- Fixed axle of a two-step belt pulley inside a robot's forearm.
- Datum: the back of the steel plate that holds it. The plate is 5 mm thick, has a reamed 12 mm hole, and slides on a casting to tension the belts, so nothing may stand out behind it.
- Two ball bearings, 8 x 16 x 5 mm, sit at 7 to 12 and 20 to 25 mm, with 8 mm of spacers between their inner rings. All of these must be held endways.
- The turning pulley begins at 6 mm, with a 14.4 mm bore.
- A cover lies 32.5 mm from the datum.
- Belt loads, tension included: 100 N at 10.5 mm and 230 N at 22.5 mm.
- Clean and dry; 300 a year.

The axle is a cantilever. With both loads pulling the same way, the bending moment at the root of the 8 mm journal is 100 × 3.5 + 230 × 15.5 = 3,900 N mm, or 78 MPa. Plain C45 bears that without hardening, so I turn it from bar.

The foot is 12.04 mm across and pressed into the plate. It stops 0.2 mm short of the back so that the plate still slides. A 13.5 mm collar seats on the plate's front and stays inside the pulley's bore.

From there a 10.5 mm shoulder rises to 7 mm and touches only the first bearing's inner ring. The journal ends at 24.7 mm, 0.3 short of the stack. An M4 screw and washer in its end therefore clamp rings and spacers, and not the axle itself.

The model, in CadQuery:

```python
"""Idler axle."""

import math
import cadquery as cq

TIGHT = 0.02
PITCH = {3: 0.5, 4: 0.7, 5: 0.8, 6: 1, 8: 1.25, 10: 1.5, 12: 1.75, 25: 1.5}
DRILL_POINT = 0.182  # height of a 140 degree point, per diameter


def spin(corners):
    """Revolves corners (r, z) about z."""
    return cq.Workplane("XZ").polyline(corners).close().revolve(360, (0, 0), (0, 1))


def tap(size, depth):
    """A tapped hole of size M, plain at the major diameter, with the tap drill's hole beyond the thread."""
    pitch = PITCH[size]
    drill = math.ceil((size - pitch) * 10 - 1e-6) / 10
    drilled = depth + 2 * pitch
    r, core = size / 2, drill / 2
    return spin([(0, -drilled - DRILL_POINT * drill), (core, -drilled), (core, -depth), (r, -depth), (r, 0.5), (0, 0.5)])


BELT_FLOOR = 97
B688 = (8, 16, 5)
INNER_BELTS_Y = 104
IDLER_BEARINGS = (0, 13)
JOURNAL = 4 - 0.005
SEAT_THICK, AXLE_FOOT, AXLE_SHOULDER = 5, 12, INNER_BELTS_Y - BELT_FLOOR
AXLE_STACK = AXLE_SHOULDER + IDLER_BEARINGS[1] + B688[2]
AXLE = [
    (0, 0.2), (AXLE_FOOT / 2 + TIGHT, 0.2), (AXLE_FOOT / 2 + TIGHT, SEAT_THICK), (6.75, SEAT_THICK), (6.75, SEAT_THICK + 1.3), (5.25, SEAT_THICK + 1.3),
    (5.25, AXLE_SHOULDER), (JOURNAL, AXLE_SHOULDER), (JOURNAL, AXLE_STACK - 0.3), (0, AXLE_STACK - 0.3)]

result = (
    spin(AXLE)
    .faces("<Z or >Z").edges().chamfer(0.4)
    .cut(tap(4, 9).translate((0, 0, AXLE_STACK - 0.3)))
)
```
